Clamp posts stand on the bed of a welding fixture, and this part joins each post to the bed.

- The post is a 40 x 40 x 3 mm steel tube, upright and centred on the part.
- The bed offers two M10 threads, 45 mm to each side of the post's centre, on a line that points to the work at the clamping posts.
- One in five carries a cylinder's upright plate instead, 56 mm wide, 20 to 30 mm from the centre toward the work. It is pushed back with 2,150 N, 61 mm above the part.
- Worst load: a clamp on the post presses the work down, and so pulls the post up with 2,070 N, 126 mm from its centre toward the work.
- The fixture turns upside down, among spatter.
- Posts are moved when the work changes, so the part must come off with common tools.
- 800 are needed a year.

The clamp tries to tip the post away from the work, so the foot needs length along the line of its screws. I use a 120 x 56 x 10 mm plate of S235, laser-cut and welded to the tube.

It tips about its outer edge, 60 mm from the centre. The inner screw then carries 2,070 × (126 + 60) / 105 = 3.7 kN. That bends the plate where it meets the tube, 25 mm from the screw: 3,670 × 25 / (56 × 10² / 6) = 98 MPa, well under the 235 MPa yield stress. At 6 mm thickness it would reach about 270 MPa and yield. The cylinder's plate asks less of the screw: 2,150 × 71 / 105 = 1.5 kN.

The two 11 mm holes give M10 screws some play to meet the bed's threads. A 14 mm hole in the middle vents the tube.

The model, in CadQuery:

```python
"""Post foot."""

import cadquery as cq

CLEAR = {3: 3.4, 4: 4.5, 5: 5.5, 6: 6.6, 8: 9, 10: 11, 12: 13.5, 16: 18}
GRID_ROWS = (405, 495)
POST_FOOT = (120, 56, 10)
SIDE_POST_X = sum(GRID_ROWS) / 2


def row_holes():
    """Two holes that match the bed's rows."""
    return [(x - SIDE_POST_X, 0) for x in GRID_ROWS]


def make_post_foot():
    length, width, t = POST_FOOT
    return (
        cq.Workplane("XY")
        .box(length, width, t, centered=(True, True, False))
        .edges("|Z")
        .fillet(4)
        .faces(">Z")
        .workplane(origin=(0, 0, t))
        .pushPoints(row_holes())
        .hole(CLEAR[10])
        .faces(">Z")
        .workplane(origin=(0, 0, t))
        .hole(14)  # vents the post
    )


result = make_post_foot()
```
